We need 1,020 a year of the small threaded piece that links an adjusting screw to the bendable lip of a slot die, 34 to a die. It fits an M10×1 thread through a stainless finger 9 mm thick, entered from the finger's front face, which is the datum. The screw comes from behind: an M5×0.8 stainless tip, 9 mm long, lying 5 to 14 mm behind the datum at mid-stroke and shifting 1.6 mm each way. Force is up to 1.2 kN, and the screw is turned under that load. There is 13 mm of free space behind the finger, and 10 mm from the axis to the finger's lower edge. Coating liquid can run down the front. The piece must be replaceable when the thread wears.

A stainless screw turned under load in a stainless thread would gall, so the nut is aluminium bronze, turned from sawn hexagon bar. The bar's 13 mm flats stay as the head, 3 mm thick, so a spanner can tighten it or change it.

The shank is 14 mm long, 5 mm more than the finger, so the M5 tip stays engaged by at least 7.4 mm at the end of its stroke. Full thread runs 12 mm in from the rear, which leaves 1.4 mm beyond the tip when it is fully home. The hole is blind, with 2.6 mm of metal in front, so liquid running down the finger cannot reach the M5 thread.

Under the head an 8.5 mm relief, 2 mm long, lets the M10×1 thread run out and the head seat flat. That leaves 7 mm of outer thread in the finger.

CAD program (FreeCAD, mm):

```python
"""Lip nut."""

import math

import FreeCAD as App
import Part
from FreeCAD import Vector

UP = Vector(0, 0, 1)
THREAD_PITCH = {4: 0.7, 5: 0.8, 6: 1, 8: 1.25, 10: 1.5, 12: 1.75, 16: 2}
CORE = {4: 3.3, 5: 4.2, 6: 5, 8: 6.8, 10: 8.5, 12: 10.2, 16: 14}
NUT_AF = 13
LIP_NUT_D, LIP_NUT_L, LIP_NUT_HEAD, LIP_NUT_RELIEF_D, LIP_NUT_THREAD = 10, 14, 3, 8.5, 12  # blind, M10x1 outside
THREAD_LEAD = 0.6
RELIEF = 2


def drill(part, place, direction, diameter, depth):
    return part.cut(Part.makeCylinder(diameter / 2, depth, place, direction))


def core_hole(size, depth):
    return CORE[size], depth + 3 * THREAD_PITCH[size]


def tap(part, place, direction, size, depth):
    part = drill(part, place, direction, *core_hole(size, depth))
    return drill(part, place, direction, size, depth)


nut = Part.makeCylinder(LIP_NUT_D / 2, LIP_NUT_L - RELIEF, Vector(0, 0, -LIP_NUT_L))
end = min(nut.Edges, key=lambda e: e.CenterOfMass.z)
nut = nut.makeChamfer(THREAD_LEAD, [end])
relief = Part.makeCylinder(LIP_NUT_RELIEF_D / 2, RELIEF, Vector(0, 0, -RELIEF))

corner_radius = NUT_AF / 2 / math.cos(math.radians(30))
corners = [
    Vector(corner_radius * math.cos(math.radians(a)), corner_radius * math.sin(math.radians(a)), 0)
    for a in range(0, 360, 60)
]
hexagon = Part.Face(Part.makePolygon(corners + corners[:1]))
head = hexagon.extrude(UP * LIP_NUT_HEAD)

nut = nut.multiFuse([relief, head]).removeSplitter()
nut = tap(nut, Vector(0, 0, -LIP_NUT_L), UP, 5, LIP_NUT_THREAD)

result = nut
Part.show(result)
```
